Four posts hold two 12 mm steel decks of a measuring instrument 130 mm apart, face to face, and parallel. Each post stands on the axis of a 16 mm bore in both decks; in the upper deck a second post enters the same bore from above, so only half that thickness is available. It carries up to 700 N downward with the heaviest specimen off centre, and a sheet wall passes 21 mm from its axis. The instrument stands indoors, and 80 posts are needed a year.

Strength hardly matters here: 700 N on the shoulder round a 16 mm bore, 578 mm², is 1.2 MPa. What counts is equal length and a square seat. Hexagon bar in S235, 30 mm across flats, gives a broad shoulder and flats for a spanner, and its corners reach 17.3 mm, clear of the wall.

Each end is turned to a spigot of 15.96 mm, 5 mm long, so two posts meet in a 12 mm deck with 2 mm to spare. The shoulders set the 130 mm.

An M10 thread, 28 mm deep, runs in from each end and leaves a 3 mm wall in the spigot. A screw holds the lower end, and a stud through the upper deck joins this post to the next. Both ends are alike, so the post can't be fitted upside down. It is zinc-plated.

The part in build123d (millimetres):

```python
"""Lower post."""

from dataclasses import dataclass
from math import radians, tan
from build123d import *

UP = (0, 0, 1)
DOWN = (0, 0, -1)
RIGHT = (1, 0, 0)
BACK = (0, 1, 0)
PITCH = {2: 0.4, 3: 0.5, 4: 0.7, 5: 0.8, 6: 1, 8: 1.25, 10: 1.5, 16: 2}  # ISO metric coarse


def at(point, way=UP):
    """A place whose z axis points along way."""
    return Plane(origin=point, z_dir=way, x_dir=BACK if abs(way[0]) > 0.9 else RIGHT).location


@dataclass
class Holes:
    """Equal holes that start at the points and run along way. kind: drill, ream, tap or flat (flat-bottomed)."""
    name: str
    kind: str
    d: float
    points: list
    depth: float
    way: tuple = DOWN
    blind: bool = False
    sink: float = 0  # diameter of a 90 degree countersink
    pitch: float = 0

    @property
    def lead(self):
        return self.pitch or PITCH[self.d]

    @property
    def core(self):
        return round(round({"tap": lambda: self.d - self.lead, "ream": lambda: self.d - (0.15 if self.d < 5 else 0.25)}.get(self.kind, lambda: self.d)() * 20 + 0.01) / 20, 2)

    @property
    def drilled(self):
        return self.depth + self.blind * {"tap": lambda: 3 * self.lead, "ream": lambda: 1}.get(self.kind, lambda: 0)()


def drill(*sets):
    """Cuts sets of holes into the part being built."""
    for h in sets:
        r, core = h.d / 2, h.core / 2
        mouth = [(h.sink / 2, 0), (r, r - h.sink / 2)] if h.sink else [(r, 0)]
        floor = [(0, -h.depth)]
        if h.blind and h.kind != "flat":
            floor = [(core, -h.depth), (core, -h.drilled)] * (core < r) + [(0, -h.drilled - core * tan(radians(31)))]
        cutter = Solid.revolve(Face(Wire.make_polygon([(x, 0, z) for x, z in [(0, 0), *mouth, (r, -h.depth), *floor]])), 360, Axis.Z)
        with Locations(*[at(p, tuple(-v for v in h.way)) for p in h.points]):
            add(cutter, mode=Mode.SUBTRACT)


def section(*points):
    """Half section of a round piece from (radius, z) corners; a third number is the radius of the arc that ends there."""
    with BuildSketch(Plane.XZ) as sketch:
        with BuildLine():
            for a, b in zip(points, points[1:] + points[:1]):
                if len(b) > 2:
                    RadiusArc(a[:2], b[:2], b[2])
                elif a[:2] != b:
                    Line(a[:2], b)
        make_face()
    return sketch.sketch


DECK_T = 12
BASE_Z = 80
MIDDLE_Z = 222
POST_AF = 30
SPIGOT_D = 16
SPIGOT_H = 5
LOWER_POST = MIDDLE_Z - DECK_T - BASE_Z


def hexagon(af, z=0):
    with BuildSketch(Plane.XY.offset(z)) as sketch:
        RegularPolygon(af / 2, 6, major_radius=False)
    return sketch.sketch


def post_end(length):
    r = SPIGOT_D / 2 - 0.02
    return [(r - 0.5, length + SPIGOT_H), (r, length + SPIGOT_H - 0.5), (r, length)]


def post_holes(length):
    return [Holes("upper end", "tap", 10, [(0, 0, length + SPIGOT_H)], 28, DOWN, True), Holes("lower end", "tap", 10, [(0, 0, -SPIGOT_H)], 28, UP, True)]


length = LOWER_POST

with BuildPart() as bar:
    extrude(hexagon(POST_AF), amount=length)
    end = post_end(length)
    revolve(section((0, length + SPIGOT_H), *end, *[(r, length - z) for r, z in end[::-1]], (0, -SPIGOT_H)), Axis.Z)
    drill(*post_holes(length))

result = bar.part
```
